This is the magnet body of a spring-closed holding brake, 4,000 a year: it houses the coil and springs and must pull the armature across a 0.25 mm gap with about 600 N, against 440 N of springs. Measured from the face toward the armature, it seats at 17 mm on a wall and centres on a 55.85 mm boss, inside a 111 mm bore; M4 screws enter from behind on a 64 mm circle at 30, 150 and 260° (anticlockwise from horizontal, seen from behind). The potted coil is a ring 89.4 mm outside, 72.6 mm inside and 12.4 mm long, with two leads that leave at the top, 6 mm deep; six springs of 7 mm diameter, 13.25 mm long with the brake closed, stand on a 100 mm circle every 60° from 0°, and three M4 screws that carry the brake's fixed plate come from the front on the same circle at 30, 150 and 270°.

The body is the magnet's iron, so it is soft S235, turned from a sawn slug; groove, pockets and threads are then milled.

A 110 mm ring with a 56 mm bore gets a coil groove from 72 to 90 mm, 13 mm deep. That leaves an inner pole 8 mm wide, an outer pole 10 mm wide and a 4 mm back. Pulling 600 N takes about 1.25 mWb through both poles. The back is tightest where it meets the inner pole: 2π × 36 × 4 = 905 mm², or about 1.4 T, which S235 still carries without heavy saturation.

The spring pockets are 7.5 mm wide in the outer pole and also 13 mm deep, so the springs stand out by just the 0.25 mm gap. A slot 7 mm wide and 9 mm deep leads the wires out at the top, between two pockets. All six threads are blind, 9 mm long. The rear three are unevenly spaced, so the body fits only with its leads at the top.

The part in CadQuery (millimetres):

```python
"""Brake body."""

import math
import cadquery as cq

LEAD_IN = 0.5
PITCH = {3: 0.5, 4: 0.7, 5: 0.8, 10: 1.25}
REAR_BOSS_D = 56
BRAKE_D = 110
BRAKE_L = 17
BRAKE_COIL_BORE = 72
BRAKE_COIL_D = 90
BRAKE_POCKET_DEPTH = 13
BRAKE_CIRCLE, SPRINGS, SPRING_POCKET = 100, 6, 7.5
SPACER_ANGLES = (30, 150, 270)
BRAKE_SCREW, BRAKE_THREAD_L, BRAKE_FIX_CIRCLE = 4, 9, 64
BRAKE_FIX_ANGLES = (30, 150, 260)  # uneven, so that the brake fits only with its leads at the top
LEAD_SLOT_W = 7
LEAD_SLOT_DEPTH = 9


def slope(degrees):
    return math.tan(math.radians(degrees))


def polar(r, degrees):
    return r * math.cos(math.radians(degrees)), r * math.sin(math.radians(degrees))


def on_circle(d, angles):
    return [polar(d / 2, a) for a in angles]


def section(points):
    """Half a section (r, z), to revolve about z."""
    return cq.Workplane("XZ").polyline(points).close()


def seat(d, mouth, floor, lead=LEAD_IN):
    """The profile of a bore with its lead-in."""
    return [(d / 2 + lead, mouth), (d / 2, mouth + math.copysign(lead, floor - mouth)), (d / 2, floor)]


def tap_drill_depth(d, thread):
    return thread + 3 * PITCH[d]


def blind_thread(d, length):
    """A tapped hole down from z = 0, with its drill's run-out and point."""
    core, depth = (d - PITCH[d]) / 2, tap_drill_depth(d, length)
    return section(
        [(0, 0), (d / 2, 0), (d / 2, -length), (core, -length), (core, -depth), (0, -depth - core * slope(20))]
    ).revolve(360, (0, 0), (0, 1))


BRAKE_FIXINGS = on_circle(BRAKE_FIX_CIRCLE, BRAKE_FIX_ANGLES)
SPRING_PLACES = on_circle(BRAKE_CIRCLE, range(0, 360, 360 // SPRINGS))
SPACER_PLACES = on_circle(BRAKE_CIRCLE, SPACER_ANGLES)
BRAKE_PILOT = seat(REAR_BOSS_D, BRAKE_L, 0)

body = section(
    [(BRAKE_D / 2, 0), (BRAKE_D / 2, BRAKE_L - LEAD_IN), (BRAKE_D / 2 - LEAD_IN, BRAKE_L), *BRAKE_PILOT]
).revolve(360, (0, 0), (0, 1))

coil_pocket = cq.Workplane("XY").circle(BRAKE_COIL_D / 2).circle(BRAKE_COIL_BORE / 2).extrude(BRAKE_POCKET_DEPTH)
spring_pockets = cq.Workplane("XY").pushPoints(SPRING_PLACES).circle(SPRING_POCKET / 2).extrude(BRAKE_POCKET_DEPTH)
lead_slot = (
    cq.Workplane("XY")
    .center(0, BRAKE_CIRCLE / 2)
    .rect(LEAD_SLOT_W, BRAKE_D - BRAKE_COIL_D)
    .extrude(LEAD_SLOT_DEPTH)
)
body = body.cut(coil_pocket).cut(spring_pockets).cut(lead_slot)

thread = blind_thread(BRAKE_SCREW, BRAKE_THREAD_L)
for x, y in SPACER_PLACES:
    body = body.cut(thread.rotate((0, 0, 0), (1, 0, 0), 180).translate((x, y, 0)))
for x, y in BRAKE_FIXINGS:
    body = body.cut(thread.translate((x, y, BRAKE_L)))

result = body
```
